Six transistors on the underside of a servo's circuit board have to pass their heat to an aluminium cover 2.4 mm away, without being shorted by it. Each is 3.3 mm square. Measured from the motor's axis, their centres are at (±3.3, ±4.2), (2.9, 0) and (9.5, 0) mm. Two screw heads, 4 mm across, stand at (9.1, ±5.6) and reach deeper than the transistors, so they must stay free. Motor pins of 0.8 mm come through at (0, ±6.2) and (6.2, 0) but end 0.3 mm short of the transistors' faces. The gap varies a little from servo to servo, and the cover comes off for repairs. We make 1,500 servos a year, each with one of these.

A gap of 2.4 mm that varies wants something soft. Paste would not bridge it, and a metal block would short the transistors. The pad is silicone filled with ceramic: it insulates, conducts heat and follows small differences in height. It is 3 mm thick, so the closed cover squeezes it by a fifth and keeps it in contact.

One piece serves all six. The main field, 9.8 x 11.2 mm, covers five transistors except for about 0.25 mm at the outer edges and a little more at the rounded corners. A tongue 4 mm wide runs on to the sixth and passes between the two screw heads with 1.6 mm to spare on each side. A plain rectangle over all six would lie on those heads.

The outline is flat with 1 mm corners, so a simple steel-rule die blanks it from sheet. The self-adhesive back keeps it on the cover during repairs.

The model, in CadQuery:

```python
"""Thermal pad.

X = 0 is the middle of the case, so the motor's axis stands at X = -9.7. Z = 0 is the face on the cover.
"""

import cadquery as cq

BOARD_R = 1
PAD_T, PAD_X0, PAD_X1, PAD_Y, PAD_TONGUE_X, PAD_TONGUE_Y = 3, -14.4, -4.6, 5.6, 1.5, 2


def pad_block(x1, y):
    return cq.Workplane("XY", origin=(PAD_X0, 0, 0)).box(
        x1 - PAD_X0, 2 * y, PAD_T, centered=(False, True, False)
    )


pad = (
    pad_block(PAD_X1, PAD_Y)
    .union(pad_block(PAD_TONGUE_X, PAD_TONGUE_Y))
    .edges("|Z")
    .fillet(BOARD_R)
)

result = pad
```
